A loaded outdoor cabinet hangs on four M10 wall studs through its 1.5 mm steel back, and at each stud the back needs help to carry the load into the nearest end plate, the floor or the ceiling. Taking the stud's nominal place as datum, that plate's inner face lies 82 mm away; to one side a beam stands 52 mm off, and to the other a bush begins 44 mm off. Studs may be 2 mm out of place, a 34 mm sealing washer sits under each nut, and the upper studs pull with 458 N each, square to the wall. The yearly need is 4,000.

The pull has to reach the end plate, because the thin back alone would bulge. A flat S235 plate, 4 mm thick, runs from the stud to 0.1 mm short of the end plate and is welded there and to the back.

It is 84 mm wide, which clears the bush by 2 mm. If the pad alone carried the pull as a cantilever, it would see 458 × 82 / (84 × 4² / 6) = 168 MPa, under the 235 MPa yield. The same strip in 1.5 mm sheet would see seven times as much.

The hole is 16 mm, so a stud can stand 3 mm off. Past the stud the pad goes on for 28 mm, so the washer lies fully on it even then.

The outline is a plain rectangle, laser cut, tumbled to take off the burr and coated with the body. One shape serves all four places, turned over at the top.

The part in FreeCAD (millimetres):

```python
"""Wall pad. Leads an anchor's pull into the floor or the ceiling; the origin is the anchor."""

import FreeCAD as App
import Part
from FreeCAD import Vector

T = 1.5  # sheet of the floor and the ceiling
GAP = 0.1  # at weld seams
HEIGHT = 685
MID = HEIGHT / 2
PAD_W = 56
PAD_T = 4
WALL_PAD_W = 84
ANCHOR_Z = 259
ANCHOR_HOLE = 16  # M10 studs may stand 3 off; the cabinet hangs on them while it is levelled

y_min = ANCHOR_Z + T + GAP - MID
pad = Part.makeBox(WALL_PAD_W, PAD_W / 2 - y_min, PAD_T, Vector(-WALL_PAD_W / 2, y_min, 0))
pad = pad.cut(Part.makeCylinder(ANCHOR_HOLE / 2, PAD_T))

result = pad
Part.show(result)
```
